- Connects a customer's cable to a meter jaw, and gives crews a point for a clip-on bypass jumper.
- Datum: the jaw post's axis at its plastic block's seat. Distances run outward from the meter.
- Post: neck 11 mm across; the jaw is clamped 6 mm in front of the seat.
- Block: flat end face 24 mm wide, 12.8 mm out, behind the seat.
- Block's screw: 19.5 mm from the axis, at 135° to the outward line, to the left or the right. It goes in after the lug, into a recess 12.5 mm across.
- Meter base: 44 mm in front of the seat, reaching 38 mm out.
- Cable: up to 17.3 mm across, laid in from the front, crosswise. A 29 mm long cap slides in over it: tongue 22.8 mm wide, neck 18.4, shoulders sloping 0.3 in 1. It carries an M14 screw 42 mm long.
- Earthed gutter: 57.5 mm from the axis, at 45° to the outward line; keep 12.7 mm off.
- Loads: 200 A; 100 A through the jumper for minutes; 23 N m on the screw, which pushes with 8.2 kN.
- Outdoor box, -30 to 60 °C.
- 80,000 a year.

One extruded section gives the tang, cable seat, cap grooves and bypass horn, so the horn needs no joint. It is 6061-T6, sawn to 29 mm, milled, drilled and tinned.

- **Drop:** the lug's underside lies 28 mm behind the tang's. Over the largest cable the screw then ends 35.8 mm in front of the block's seat, behind the meter base at 44. With the undersides level it would hit the meter.
- **Tang:** 6 mm thick to suit the jaw, with an 11.2 mm hole: 200 / (17.8 x 6) = 1.9 A/mm². Its end corners are cut by 8 mm, which clears the recess of the block's screw by 0.9 mm on either side.
- **Torque:** the inner wall stands 0.2 mm from the block's end and bears on its corner with 23 / 0.012 = 1.9 kN.
- **Walls:** 5.3 mm beside the grooves. Pull and bending give 4,100 / (29 x 5.3) + 4,100 x 3.9 / 136 = 144 MPa, against a yield of about 275.
- **Horn:** it leans out to 57 mm, clear of the meter's edge. Milled to 11 mm wide and about 3.9 thick, it carries 100 / 43 = 2.3 A/mm² and stays 13.3 mm from the gutter.

The model, in CadQuery:

```python
"""Load lug. Lay-in lug whose outer wall runs on as the load side's bypass horn.

x runs outward from the jaw post's axis, and z to the front. z = 0 is the lug's underside, 28 mm behind the block's seat.
"""

import cadquery as cq

KEY_D = 11
LUG_X = 30  # from a lay-in lug's bolt to its cable
HORN_W = 11
HORN_TIP = 56
LUG_W = 29
TANG_T = 6
TANG_END = 11
CABLE_D, LUG_WALL, LUG_H, LUG_DROP = 19, 4.5, 36, 28
LUG_CAP_Z = 23
HOOK_X = 11.7
CHEEK_X = 17
PLAY = 0.3
TANG_CHAMFER = 8
LOAD_HORN = [(40, LUG_H), (45, LUG_H), (HORN_TIP + 1, 51.5), (HORN_TIP - 2, 54)]
LOAD_HOLE = KEY_D + 0.2


def mirrored(half):
    """A path that is symmetric about its first coordinate, from its right half."""
    return [(-u, v) for u, v in reversed(half)] + half


def hook_z(x):
    """Height of the sloping faces by which the cap draws the lug's walls together."""
    return 30.5 + 0.3 * (x - CABLE_D / 2)


inside, outside = CABLE_D / 2, CABLE_D / 2 + LUG_WALL
groove = [(inside, LUG_CAP_Z - PLAY), (HOOK_X, LUG_CAP_Z - PLAY), (HOOK_X, hook_z(HOOK_X)), (inside, hook_z(inside))]

tang = (
    cq.Workplane("XZ")
    .moveTo(-TANG_END, LUG_DROP)
    .rect(TANG_END + LUG_X, TANG_T, centered=False)
    .extrude(LUG_W / 2, both=True)
)
horn = cq.Workplane("XZ").polyline(LOAD_HORN).close().extrude(LUG_W / 2, both=True)

# Extruded U with hooked grooves for the cap
cable_plane = cq.Workplane("XZ", origin=(LUG_X, 0, 0))
walls = (
    cable_plane
    .polyline(mirrored([(outside, outside), (CHEEK_X, 21), (CHEEK_X, 32), (outside + 1, LUG_H)]))
    .close()
    .extrude(LUG_W / 2, both=True)
)
bottom = cable_plane.moveTo(0, outside).circle(outside).extrude(LUG_W / 2, both=True)
channel = (
    cable_plane
    .polyline(mirrored([(inside, outside), *groove, (inside, LUG_H)]))
    .close()
    .extrude(LUG_W, both=True)
)
bore = cable_plane.moveTo(0, outside).circle(inside).extrude(LUG_W, both=True)

lug = tang.union(bottom).union(walls).union(horn).cut(channel).cut(bore)
lug = lug.edges("|Z").edges("<X").chamfer(TANG_CHAMFER)

horn_sides = (
    cq.Workplane("XY", origin=(HORN_TIP, 0, LUG_H))
    .rarray(1, HORN_W + LUG_W, 1, 2)
    .rect(HORN_TIP, LUG_W)
    .extrude(LUG_H)
)
bolt_hole = cq.Workplane("XY").circle(LOAD_HOLE / 2).extrude(LUG_H)

result = lug.cut(horn_sides).cut(bolt_hole)
```
